Design the lower end plate of a grab's hydraulic rotator. It closes the vane motor and hangs the grab on the lower bearing. Datum: top face of the body's head plate, upward positive.

- Head plate: 30 thick, bore Ø200. Ten M16 screws on Ø262, from 0° every 36°, clamp the stack to it.
- Motor ring: joint face at +17, register Ø226; the motor's end face is at +23. Oil at 230 bar. The joint's O-ring lies in the ring's own recess, Ø234 and 2.3 deep, and seals on the plate's face at +17.
- Fixed shaft Ø95, to be sealed.
- Bearing 32018 X: cup Ø140 × 24, upper face at +2, loaded with 78 kN. Greased from outside, with a way out for old grease.
- Eight M12 × 140 screws, Ø180, from 0° every 45°, go in from below and end at +95. Heads Ø18 × 12; no oil may reach their holes.
- An oil distributor bolts on at −62 with five M8 on Ø174, at 67.5, 112.5, 202.5, 247.5 and 337.5°.
- Ø10 dowels on Ø262: at 90° to the ring, at 270° to the head plate.
- 120 a year, working outdoors.

The 78 kN passes from the flange into a shoulder above the bearing cup. Between Ø130 and Ø140 that shoulder bears about 37 MPa, easy for C45. The piece is turned from thick tube, drilled, milled for its notches and O-ring grooves, and ground on the motor's side.

A 17 mm flange of Ø295 lies on the head plate, and a Ø199.8 hub drops through its bore. Above the flange a Ø225.92 spigot enters the ring.

Screws 140 long that end at +95 must seat at −45. The hub reaches −62, so eight notches 20 wide and 17 deep let the heads in, and the distributor still meets a flat face. An O-ring groove round each hole, 1.35 deep, keeps the oil out.

Grease enters through the flange's edge and comes out above the rollers. It leaves below them by a tapped hole in the hub, whose Ø16 spot face is 5 mm deep, so a plug's collar passes the Ø200 bore.

CAD program (build123d, mm):

```python
"""Rotator base."""

from math import cos, radians, sin, tan
from build123d import *

FIRST_TINE = 18
M8 = (8, 1.25)
M10 = (10, 1.5)
M12 = (12, 1.75)
M16 = (16, 2)
M10_FINE, M14_FINE, M16_FINE, M18_FINE, M20_FINE, M27_FINE, M33_FINE = (10, 1), (14, 1.5), (16, 1.5), (18, 1.5), (20, 1.5), (27, 2), (33, 2)
G14, G38, G12 = (13.157, 1.337), (16.662, 1.337), (20.955, 1.814)  # ISO 228 G 1/4, G 3/8, G 1/2
TAP_DRILL = {M8: 6.8, M10: 8.5, M12: 10.2, M16: 14, M10_FINE: 9, M14_FINE: 12.5, M16_FINE: 14.5, M18_FINE: 16.5, M20_FINE: 18.5, M27_FINE: 25, M33_FINE: 31, G14: 11.8, G38: 15.5, G12: 19}
PILOT_PLAY = 0.08
DECK_PLAY = 0.2
CUP_FIT = 0.05
DOWEL_FIT = 0.03
DOWEL_D = 10
BOLT_HOLE = 17.5
HEAD_T = 30
DRUM_D = 295
RING_Z = 17
DRUM_SCREWS = 10
DRUM_PCD = 262
SPIGOT_D = 226
BASE_PILOT_D = 200
MOTOR_Z = 23
MOTOR_PCD, MOTOR_HOLE, MOTOR_SEAT, MOTOR_NOTCH_W = 180, 13, -45, 20  # a screw between each two vanes holds cover and base flat against the oil
SCREW_RING_D, SCREW_RING_W, SCREW_RING_DEPTH = 16, 2.4, 1.35  # grooves for the O-rings that keep the oil out of those screws' holes
CAM_SEAT = 95
VANES = 8
LOWER_BEARING = (90, 140, 32, 24)
CAGE_ROOM = 6
LOWER_BEARING_Z = -30
BASE_END = -62
TAIL_D = 80
SEAL_W = 4.2
SEAL_DEPTH = 5.5
BLOCK_PCD = 174
VENT_SEAT_D, VENT_SUNK = 16, 5  # a vent plug's collar tightens on a spot face, and lies below the round
LOWER_BEARING_TOP = LOWER_BEARING_Z + LOWER_BEARING[2]
UP, DOWN = Vector(0, 0, 1), Vector(0, 0, -1)


def polar(r, angle, z=0):
    return Vector(r * cos(radians(angle)), r * sin(radians(angle)), z)


def stepped(start, steps, edge=1.0, bore=False):
    """Half outline (r, z) of a stepped round or bore: (diameter, end) for each step, with a chamfer on every corner that stands out."""
    way, points = (-1 if bore else 1), []
    radii = [d / 2 for d, _ in steps]
    for k, (r, z0, z1) in enumerate(zip(radii, [start] + [z for _, z in steps], [z for _, z in steps])):
        low, high = (min(edge, way * (r - radii[n]) / 2) if 0 <= n < len(radii) else edge for n in (k - 1, k + 1))
        points += [(r - way * low, z0), (r, z0 + low)] if low > 0.2 and r else [(r, z0)]
        points += [(r, z1 - high), (r - way * high, z1)] if high > 0.2 and r else [(r, z1)]
    return points


def half_section(outside, bore=None):
    """The sketch that a turned piece is revolved from."""
    bore = bore or [(0, outside[0][1]), (0, outside[-1][1])]
    with BuildSketch(Plane.XZ) as sketch:
        with BuildLine():
            Polyline(*outside, *bore[::-1], close=True)
        make_face()
    return sketch.sketch


def groove_section(grooves, to):
    """Sketch of grooves (root diameter, from, to), open toward the diameter given."""
    with BuildSketch(Plane.XZ) as sketch:
        for root, z0, z1 in grooves:
            with Locations(((root + to) / 4, (z0 + z1) / 2)):
                Rectangle(abs(to - root) / 2, z1 - z0)
    return sketch.sketch


def drilled(at, along, d, depth, **more):
    return {"at": Vector(at), "along": Vector(along).normalized(), "d": d, "depth": depth, **more}


def tapped(at, along, thread, length, depth=None):
    return drilled(at, along, TAP_DRILL[thread], depth or length + 2.5 * thread[1], thread=thread, length=length)


def way_on(port, d, to):
    """A narrower hole from the floor of a port, to a depth from its mouth."""
    return drilled(port["at"] + port["along"] * port["depth"], port["along"], d, to - port["depth"])


def drillings(holes):
    """What drills (118 degrees), countersinks and taps take away."""
    tools = []
    for hole in holes:
        r, depth = hole["d"] / 2, hole["depth"]
        mouth = [(hole["thread"][0] / 2, -2), (hole["thread"][0] / 2, hole["length"]), (r, hole["length"])] if "thread" in hole else [(r, -2)]
        if "sink" in hole:
            mouth = [(hole["sink"] / 2 + 2, -2), (r, hole["sink"] / 2 - r)]
        point = 0 if hole.get("flat") else r / tan(radians(59))
        outline = Wire.make_polygon([(x, 0, z) for x, z in [(0, -2), *mouth, (r, depth), (0, depth + point)]])
        tools.append(Plane(hole["at"], z_dir=hole["along"]) * Solid.revolve(Face(outline), 360, Axis.Z))
    return tools


DRUM_ANGLES = [k * 360 / DRUM_SCREWS for k in range(DRUM_SCREWS)]
DRUM_DOWEL, DECK_DOWEL = polar(DRUM_PCD / 2, 90), polar(DRUM_PCD / 2, 270)


def spot_face(hole, d):
    return drilled(hole["at"] - hole["along"] * 5, hole["along"], d, 5, flat=True)


DWELL = 180 / VANES
SLOT_ANGLES = [DWELL + k * 2 * DWELL for k in range(VANES)]
BASE = stepped(BASE_END, [(BASE_PILOT_D - DECK_PLAY, 0), (DRUM_D, RING_Z), (SPIGOT_D - PILOT_PLAY, MOTOR_Z)]), stepped(BASE_END, [
    (LOWER_BEARING[1] - CUP_FIT, LOWER_BEARING_TOP), (LOWER_BEARING[1] - 10, LOWER_BEARING_TOP + CAGE_ROOM), (CAM_SEAT + 0.2, MOTOR_Z)], 0.5, bore=True)


def seal_groove(shaft, z):
    return shaft + 2 * SEAL_DEPTH, z - SEAL_W / 2, z + SEAL_W / 2


BASE_SEAL = seal_groove(CAM_SEAT, MOTOR_Z - 5.5)
MOTOR_ANGLES = [a - DWELL for a in SLOT_ANGLES]
GREASE_ANGLE = 342
BLOCK_ANGLES = [SLOT_ANGLES[n] for n in (1, 2, 4, 5, 7)]  # between the motor screws, so the distributor goes on one way only


def drum_holes(top, depth):
    """Clearance for the ten screws that hold the drum down."""
    return [drilled(polar(DRUM_PCD / 2, a, top), DOWN, BOLT_HOLE, depth + 1) for a in DRUM_ANGLES]


def motor_holes(top, depth):
    return [drilled(polar(MOTOR_PCD / 2, a, top), DOWN, MOTOR_HOLE, depth + 1) for a in MOTOR_ANGLES]


def dowel_hole(at, z, way, fit=-DOWEL_FIT):
    return drilled(at + UP * z, way, DOWEL_D - fit, 12, ream=True)


BASE_HOLES = [dowel_hole(DRUM_DOWEL, RING_Z, DOWN), dowel_hole(DECK_DOWEL, 0, UP), *[tapped(polar(BLOCK_PCD / 2, a, BASE_END), UP, M8, 17) for a in BLOCK_ANGLES]]
GREASE_PORT = tapped(polar(DRUM_D / 2, GREASE_ANGLE, RING_Z / 2), polar(-1, GREASE_ANGLE), M10_FINE, 9, 18)
GREASE_WAY = way_on(GREASE_PORT, 7, (DRUM_D - LOWER_BEARING[1]) / 2 + 9)
WEEP_HOLE = tapped(polar(BASE_PILOT_D / 2 - VENT_SUNK, FIRST_TINE, -HEAD_T - 10), polar(-1, FIRST_TINE), M10_FINE, 12, 28)
WEEP_SEAT = spot_face(WEEP_HOLE, VENT_SEAT_D)


def screw_ring_grooves():
    """Sketch of a groove round each motor screw."""
    with BuildSketch() as sketch:
        with PolarLocations(MOTOR_PCD / 2, VANES):
            Circle(SCREW_RING_D / 2 + SCREW_RING_W)
            Circle(SCREW_RING_D / 2, mode=Mode.SUBTRACT)
    return sketch.sketch


def screw_notches():
    """Sketch of the notches in the base's hub, in which the motor screws' heads lie."""
    with BuildSketch() as sketch:
        with PolarLocations((MOTOR_PCD + MOTOR_NOTCH_W) / 2, VANES):
            SlotCenterToCenter(MOTOR_NOTCH_W, MOTOR_NOTCH_W)
    return sketch.sketch


with BuildPart() as part:
    revolve(half_section(*BASE), Axis.Z)
    revolve(groove_section([BASE_SEAL], TAIL_D), Axis.Z, mode=Mode.SUBTRACT)
    extrude(Pos(0, 0, MOTOR_Z) * screw_ring_grooves(), amount=SCREW_RING_DEPTH, dir=DOWN, mode=Mode.SUBTRACT)
    extrude(Pos(0, 0, BASE_END) * screw_notches(), amount=MOTOR_SEAT - BASE_END, dir=UP, mode=Mode.SUBTRACT)
    add(drillings([*drum_holes(RING_Z, RING_Z), *motor_holes(MOTOR_Z, MOTOR_Z - MOTOR_SEAT), *BASE_HOLES, GREASE_PORT, WEEP_HOLE]), mode=Mode.SUBTRACT)
    add(drillings([GREASE_WAY, WEEP_SEAT]), mode=Mode.SUBTRACT)

result = part.part
```
